This block closes the rear of an air cylinder at up to 8 bar, stops its piston 3.5 mm inside the tube and meters the last air out; 2,000 are needed a year. Measured from the tube's end face and axis, the tube is 50.8 mm inside with a 2 mm lead-in, 57.15 mm outside, and sealed by a 52 × 1.5 O-ring; a 19.05 mm cushion sleeve reaches 19.5 mm back through a floating ring 26 mm across and 3.5 mm wide, the piston lands on a 30 mm hub, and four 5/16 inch bolts pass on a 47.6 mm square. Four sides need ports for 3/8 NPT fittings, the working one 12.5 mm back and 38.1 mm out between two diagonal 1/4-20 holes, 14.2 × 33.6 mm apart, while a 5/16-24 needle 20.2 mm long, with a 3.5 × 1.5 O-ring, a 5.85 mm land and a cone for a 2.5 mm throat, is set from above and kept in by an 8 mm wire snap ring.

Ports enter from four sides and the needle from the top, so the block is milled from 6061-T6 bar, which is light and easy to tap. It is 25 mm thick. A 50.7 mm spigot, 3.5 mm long, reaches past the tube's lead-in to centre it and forms the piston's stop.

The chamber is 22.2 mm wide and 20.5 mm deep from the tube's end face, so the sleeve keeps 1 mm at its end and 4.5 mm of floor remains. The ring floats in a groove 27 mm across and 4 mm wide.

The bleed hole's inner edge lies 15.1 mm from the axis, just outside the piston's 15 mm hub radius, so the landed piston can't cover it. It leads to the needle's bore, whose throat opens into the working port.

The three spare ports start 31.75 mm from the axis; their 21.5 mm drillings break into the chamber. The top one is moved 4.8 mm sideways to clear the needle's mouth. All four ports are tapped 3/8-18 NPSF, the straight Dryseal thread for soft metals; NPT fittings and plugs bind in it on their own taper, with sealant.

CAD program (CadQuery, mm):

```python
"""Rear block."""

import math
import cadquery as cq

LEAD_IN = 0.4  # chamfer on bores and shaft ends
SLIP = 0.05  # play of a pilot, off the shaft
DRILL_POINT = 140
PIPE_D = 16.77  # 3/8-18 NPSF, a straight thread
PIPE_DRILL = 15
SWITCH_D = 6.35
SWITCH_DRILL = 5.1
NEEDLE_D = 7.938
NEEDLE_DRILL = 6.8
BOLT_HOLE = 8.4
BORE = 50.8
TIE = 23.8  # half the square of the tie bolts
CORD = 1.5
CORD_GROOVE_H = 1.17
TUBE_RING = 52
HALF = 31.75  # from the axis to the top, the bottom and the far face
PORT_FACE = 38.1  # from the axis to the face with the working port
REAR_T = 25
CORNER_R, CORNER_DROP, CORNER_INSET = 6, 0.6, 0.35  # the rounded corners lie a step below the flats
SPIGOT_D, SPIGOT_L = BORE - 2 * SLIP, 3.5  # it centres the tube beyond its lead-in
TUBE_GROOVE_D = TUBE_RING + 2 * CORD  # the ring lies against the outer wall
CHAMBER_D, REAR_CHAMBER_L = 22.225, 20.5
CUSHION_GROOVE_D, CUSHION_GROOVE_W, CUSHION_LIP = 27, 4, 1.5
PORT_X = 12.5  # from the block's inner face
PORT_MOUTH, PORT_TAP_L, PORT_DRILL_L, PASSAGE_D = 18, 15, 21.5, 10  # depths and passage
TOP_PORT_Y = 4.8
SWITCH_X, SWITCH_Z = 7.1, 16.8  # switch holes, diagonal about the working port
SWITCH_MOUTH, SWITCH_TAP_L, SWITCH_DRILL_L = 7.5, 8.5, 10.5
NEEDLE_Y, NEEDLE_MOUTH = -11.1, 10.5
KEEPER_BORE, KEEPER_BORE_L, KEEPER_AT = 8, 3.2, 2.4  # seat of the DIN 7993 B8 snap ring that keeps the needle in
KEEPER_WIRE = 0.8
KEEPER_GROOVE_W = 0.9
NEEDLE_TAP_L, NEEDLE_DRILL_L = 12.1, 13.8
NEEDLE_LEAD_D, NEEDLE_LEAD = 6.75, 30  # mouth and angle of the O-ring's lead-in
NEEDLE_BORE, NEEDLE_BORE_L, NEEDLE_PILOT, NEEDLE_PILOT_L = 6, 21.5, 5.8, 22.1
BLEED_D, BLEED_Z = 2.5, 12  # bleed hole and the needle's throat
TIES = [(a * TIE, b * TIE) for a in (-1, 1) for b in (-1, 1)]


def turned(*points):
    """A round piece from half its section, as (radius, z) points, revolved about Z."""
    return cq.Workplane("XZ").polyline(points).close().revolve(360, (0, 0, 0), (0, 1, 0)).val()


def point_length(d):
    return d / 2 / math.tan(math.radians(DRILL_POINT / 2))


def drilled(d, depth):
    """What a drill takes, down from z = 0."""
    return turned((0, 0), (d / 2, 0), (d / 2, -depth), (0, -depth - point_length(d)))


def mouthed(d, depth, mouth):
    """A flat-bottomed bore or a thread with its chamfer, down from z = 0."""
    lead = (mouth - d) / 2
    return turned((0, 0), (mouth / 2, 0), (d / 2, -lead), (d / 2, -depth), (0, -depth))


# the body, with its inner face at x = 0
middle, width, height = (HALF - PORT_FACE) / 2, HALF + PORT_FACE, 2 * HALF
inner = cq.Workplane("YZ")
profile = cq.Workplane("YZ", origin=(0, middle, 0))
block = (
    profile.rect(width - 2 * CORNER_INSET, height - 2 * CORNER_DROP)
    .extrude(-REAR_T)
    .edges("|X")
    .fillet(CORNER_R)
    .union(profile.rect(width - 2 * (CORNER_INSET + CORNER_R), height).extrude(-REAR_T))
    .union(profile.rect(width, height - 2 * (CORNER_DROP + CORNER_R)).extrude(-REAR_T))
)

# groove for the tube's O-ring
block = block.cut(inner.circle(TUBE_GROOVE_D / 2).extrude(-CORD_GROOVE_H))

# spigot and cushion chamber
block = (
    block.union(inner.workplane(offset=-CORD_GROOVE_H).circle(SPIGOT_D / 2).extrude(CORD_GROOVE_H + SPIGOT_L))
    .cut(inner.workplane(offset=SPIGOT_L).circle(CHAMBER_D / 2).extrude(-SPIGOT_L - REAR_CHAMBER_L))
    .faces(">X")
    .edges()
    .chamfer(LEAD_IN)
    .cut(inner.workplane(offset=SPIGOT_L - CUSHION_LIP).circle(CUSHION_GROOVE_D / 2).extrude(-CUSHION_GROOVE_W))
)

# tie bolt holes
block = (
    block.cut(inner.pushPoints(TIES).circle(BOLT_HOLE / 2).extrude(-REAR_T))
    .edges("%CIRCLE")
    .filter(lambda e: abs(e.radius() - BOLT_HOLE / 2) < 1e-4)
    .chamfer(LEAD_IN)
)

# the spare ports' tap drills open into the chamber
ports = [
    ((-PORT_X, -PORT_FACE, 0), (0, -1, 0)),
    ((-PORT_X, TOP_PORT_Y, HALF), (0, 0, 1)),
    ((-PORT_X, HALF, 0), (0, 1, 0)),
    ((-PORT_X, 0, -HALF), (0, 0, -1)),
]
for mouth, outward in ports:
    place = cq.Location(cq.Plane(origin=mouth, normal=outward))
    block = block.cut(mouthed(PIPE_D, PORT_TAP_L, PORT_MOUTH).moved(place))
    block = block.cut(drilled(PIPE_DRILL, PORT_DRILL_L).moved(place))

# passage of the working port, and the switch holes
port_face = cq.Workplane("XZ", origin=(-PORT_X, -PORT_FACE, 0))
block = block.cut(port_face.circle(PASSAGE_D / 2).extrude(-PORT_FACE))
for s in (-1, 1):
    place = cq.Location(cq.Plane(origin=(-PORT_X + s * SWITCH_X, -PORT_FACE, s * SWITCH_Z), normal=(0, -1, 0)))
    block = block.cut(mouthed(SWITCH_D, SWITCH_TAP_L, SWITCH_MOUTH).moved(place))
    block = block.cut(drilled(SWITCH_DRILL, SWITCH_DRILL_L).moved(place))

# the needle's throat opens into the working port
needle = cq.Workplane("XY", origin=(-PORT_X, NEEDLE_Y, HALF))
place = cq.Location(cq.Vector(-PORT_X, NEEDLE_Y, HALF))
lead_r = NEEDLE_LEAD_D / 2
lead_in = turned(
    (0, -NEEDLE_DRILL_L),
    (lead_r, -NEEDLE_DRILL_L),
    (0, -NEEDLE_DRILL_L - lead_r / math.tan(math.radians(NEEDLE_LEAD))),
)
block = (
    block.cut(mouthed(KEEPER_BORE, KEEPER_BORE_L, NEEDLE_MOUTH).moved(place))
    .cut(
        needle.workplane(offset=-KEEPER_AT + KEEPER_GROOVE_W / 2)
        .circle((KEEPER_BORE + KEEPER_WIRE) / 2)
        .extrude(-KEEPER_GROOVE_W)
    )
    .cut(needle.circle(NEEDLE_D / 2).extrude(-NEEDLE_TAP_L))
    .cut(drilled(NEEDLE_DRILL, NEEDLE_DRILL_L).moved(place))
    .cut(lead_in.moved(place))
    .cut(needle.circle(NEEDLE_BORE / 2).extrude(-NEEDLE_BORE_L))
    .cut(drilled(NEEDLE_PILOT, NEEDLE_PILOT_L).moved(place))
    .cut(needle.circle(BLEED_D / 2).extrude(-HALF))
)

# bleed hole, from the spigot's face to the needle's throat
bleed = cq.Workplane("YZ", origin=(SPIGOT_L, NEEDLE_Y, BLEED_Z)).circle(BLEED_D / 2).extrude(-SPIGOT_L - PORT_X)

result = block.cut(bleed)
```
